A spacer is needed on the shoulder pivot of a small robot arm, between the arm plate and the left bearing. It fixes the arm's place sideways and turns with it.

The shaft is 9.98 mm in diameter. From the arm plate's face to the bearing's inner race is 4.68 mm. That race is 12.6 mm across at its shoulder; the shield and outer race beyond it stand still. A fixed plate with a 15 mm hole surrounds the spacer. Screws in the shaft's ends clamp the whole stack, and you should allow 3 kN.

Clamping force has to pass through the inner race only. The outside is therefore 12.4 mm, just under the race's 12.6 mm shoulder, so the spacer cannot rub on the shield. It also clears the fixed plate by 1.3 mm all round.

The bore is 10.2 mm. It slides freely over the shaft, because the bearings do the centring and the spacer need not.

That leaves a ring of π/4 × (12.4² − 10.2²) = 39 mm². At 3 kN it carries 77 MPa, well within 6061-T6, so steel is not needed. It is turned from bar and parted off at 4.68 mm. The length is the one size that matters, since it sets where the arm stands.

The part in build123d (millimetres):

```python
"""Pivot spacer."""

from build123d import *

PLATE = 4.76
SHEET = 1.52
SHIM_T = SHEET
ARM_X = 15.3
DISC_FACE = 18.6
CHEEK_IN = 13.5
CHEEK_OUT = CHEEK_IN + PLATE
PIVOT_BEARING = (10, 19, 5, 21, 1)  # F6800: bore, outside, width, flange, flange thickness
PIVOT_END = CHEEK_OUT + PIVOT_BEARING[4]
PIVOT_IN = PIVOT_END - PIVOT_BEARING[2]
SPACER_D = 12.4
SPACER_BORE = 10.2
ARM_FACE = ARM_X - DISC_FACE - SHIM_T
ARM_BACK = ARM_FACE - PLATE
SPACER_L = ARM_BACK + PIVOT_IN
UP = (Align.CENTER, Align.CENTER, Align.MIN)
length = SPACER_L

with BuildPart() as p:
    Cylinder(SPACER_D / 2, length, align=UP)
    Hole(SPACER_BORE / 2)

result = p.part
```
